A bandsaw's upper wheel hangs on a pin that moves up and down to tension the blade. Two of these pieces guide the pin inside a sheet housing, one on each side of the centre plane, the upright plane along the wheel's axle. Heights are from the middle of the pin's travel, depths from the housing's back wall.

- The pin is 8 mm thick, lies 15.6 mm from the wall and travels 20 mm in all.
- The carrier between the two pieces is 56 mm wide; the pin's clips sit 30.5 mm from the centre plane.
- The wall has M6 bolt holes 48 mm from the centre plane, 61.5 above and below.
- A thrust plate, 103.25 mm up, lies from 2 to 29 mm off the wall and reaches 33 mm from the centre plane. It presses down with 450 N on each side and needs support.
- The pin pushes each piece away from the wall with about 200 N.
- 2,400 a year.

An angle of 1.9 mm mild steel does both jobs: one leg bolts to the wall, the other stands out beside the carrier and holds the slot. It is laser cut, folded once and zinc plated.

The standing leg lies 28.3 to 30.2 mm from the centre plane, 0.3 mm clear of both carrier and clip. Its slot is 8.2 mm wide and 28 mm long, so its ends stop the pin after 20 mm. Outside the slot 9 mm of metal remains. The round pin meets the slot's straight edge along a line 1.9 mm long. With 115,000 MPa as the contact modulus of steel on steel, the elastic peak would be √(200 / 1.9 × 115,000 / (π × 4)) = 980 MPa, and mild steel starts to yield there at about 1.8 × 235 = 420 MPa. So the edge beds in: at some 590 MPa a flat 200 / (1.9 × 590) = 0.18 mm wide carries the pin. That is a dent of 0.18² / (8 × 4) = 0.001 mm, which does the guide no harm.

The same leg runs on past the bolted one, up to the thrust plate, and props it: 450 N on 24 × 1.9 mm is 10 MPa. It runs equally far down, so the piece is symmetrical and can be turned over for the other side.

CAD program (CadQuery, mm):

```python
"""Tension slide.

x = 0 is the back wall's inner face, and -x leads off it. y = 0 lies 28.3 from the centre plane,
and +y leads away from that plane. z = 0 is the middle of the pin's travel.
"""

from math import pi
import cadquery as cq

WALL = 1.9
THICK = 6.35
RELIEF = 2.5  # a flange stops so many thicknesses short of a corner
CLEAR = {4: 4.5, 5: 5.5, 6: 6.6, 8: 9}
TOP = 1421
HEAD_X1 = 28
BLADE_L = 1950
BLADE_T = 0.5
WHEEL_R = 125
LOWER_Z = 706
UPPER_Z = LOWER_Z + round(BLADE_L / 2 - pi * (WHEEL_R + BLADE_T / 2), 1)
PIVOT_X, PIVOT_Z, SLACK, RESERVE = 10.5, UPPER_Z + 27, 15, 5
SLIDE_Y = 28.3
BRIDGE_Z = TOP - WALL - THICK
SLIDE_Z, SLIDE_BOLT_Y, SLIDE_BOLT_Z = PIVOT_Z + (RESERVE - SLACK) / 2, 48, 61.5

GAP = RELIEF * WALL

angle = (
    cq.Workplane("XY")
    .moveTo(-29, 0)
    .lineTo(-2 * WALL, 0)
    .tangentArcPoint((0, 2 * WALL), relative=False)
    .lineTo(0, 30)
    .lineTo(-WALL, 30)
    .lineTo(-WALL, 2 * WALL)
    .tangentArcPoint((-2 * WALL, WALL), relative=False)
    .lineTo(-29, WALL)
    .close()
    .extrude(75, both=True)
)

# props the thrust plate, whose underside is at BRIDGE_Z
prop = (
    cq.Workplane("XY")
    .box(29 - GAP, WALL, 2 * (BRIDGE_Z - SLIDE_Z), centered=(False, False, True))
    .translate((-29, 0, 0))
)

bolt_holes = (
    cq.Workplane("YZ")
    .pushPoints([(SLIDE_BOLT_Y - SLIDE_Y, s * SLIDE_BOLT_Z) for s in (-1, 1)])
    .circle(CLEAR[6] / 2)
    .extrude(50, both=True)
)

pivot_slot = (
    cq.Workplane("XZ")
    .center(PIVOT_X - HEAD_X1 + WALL, 0)
    .slot2D(SLACK + RESERVE - 0.2 + 8.2, 8.2, 90)
    .extrude(50, both=True)
)

result = angle.union(prop).cut(bolt_holes).cut(pivot_slot)
```
